In a scribing head, a light lever rocks on a cross axle and presses a diamond down with about 1 N, 67 mm in front; this part ties the lever together. From the axle's middle: two bearing rails, 8 mm wide, lie at ±28 mm with their tops 7 mm above, reach forward to 33 mm in front, and take M3 screws 27 and 13 mm in front; a tool carrier 67 mm wide rests on top, held by M3 screws at ±28 mm, 58.5 mm in front, and slides by ±4 mm fore and aft, while its body, 47 mm wide, hangs down between the rails' lines and reaches back to 18.5 mm in front. A 0.25 kg steel weight stands on top over the axle, with M4 screws at ±20.5 mm. The swinging arms that carry the axle leave 67 mm of width, and a cross plate begins 11 mm behind the axle; 40 a year.

The tool carrier's body must hang through the lever and still slide, which makes this plate a fork. Its slot is 48 mm wide, 0.5 mm more than the body on each side, and ends 16.5 mm in front of the axle, 2 mm behind the body's rearmost place.

The plate is milled from aluminium 6061-T6, 5 mm thick and 65 mm wide, which leaves 1 mm to each arm. It weighs about 33 g, so it adds little to the load on the diamond. The prongs are 8.5 mm wide. They stand free only in front of the rails, and half a newton each bends them by only about 0.001 mm.

The rails' screws are countersunk from above, because the carrier slides over the front pair. The carrier's M3 and the weight's M4 holes are threaded through the plate, so no nuts hang below. At the rear it ends 9 mm behind the axle, clear of the cross plate.

The part in CadQuery (millimetres):

```python
"""Lever plate. The origin is the middle of the lever's axle, and the front is at -y."""

import cadquery as cq

CLEAR = {2: 2.4, 2.5: 2.9, 3: 3.4, 4: 4.5, 5: 5.5, 6: 6.6}
LEVER_Y, LEVER_Z, LEVER_HALF = 68, 226, 32.5
LEVER_FRONT, LEVER_PLATE = 0, (233, 238)
RAIL_X = (24, 32)
RAIL_SCREWS_Y = (41, 55)
RAIL_MID = sum(RAIL_X) / 2
INERTIA_SIZE = (65, 18, 24.5)
INERTIA_SCREWS = 20.5
HOLDER_Y = (-11, 36)
HOLDER_SHIFT = 8  # the tool carrier's whole slide, 4 mm each way
TOOL_Y = 9.5


def about(half, middle=0):
    return middle - half, middle + half


def mirrored(half):
    """The whole outline, from its right half."""
    return [*half, *((-x, y) for x, y in reversed(half))]


zs = tuple(z - LEVER_Z for z in LEVER_PLATE)
front = LEVER_FRONT - LEVER_Y
fork = TOOL_Y + HOLDER_Y[1] + HOLDER_SHIFT / 2 + 2 - LEVER_Y

plate = (
    cq.Workplane("XY", origin=(0, 0, zs[0]))
    .polyline(mirrored([(RAIL_X[0], fork), (RAIL_X[0], front), (LEVER_HALF, front), (LEVER_HALF, INERTIA_SIZE[1] / 2)]))
    .close()
    .extrude(zs[1] - zs[0])
)

# The fork's inner corners
plate = plate.edges("|Z and (not <Y) and (not >Y)").fillet(3)

plate = (
    plate.faces(">Z").workplane(origin=(0, 0, 0))
    .pushPoints([(x, TOOL_Y - LEVER_Y) for x in about(RAIL_MID)])
    .hole(3)
    .pushPoints([(x, 0) for x in about(INERTIA_SCREWS)])
    .hole(4)
)

# For ISO 10642 heads
plate = (
    plate.faces(">Z").workplane(origin=(0, 0, 0))
    .pushPoints([(x, y - LEVER_Y) for x in about(RAIL_MID) for y in RAIL_SCREWS_Y])
    .cskHole(CLEAR[3], 2 * 1.12 * 3, 90)
)

result = plate
```
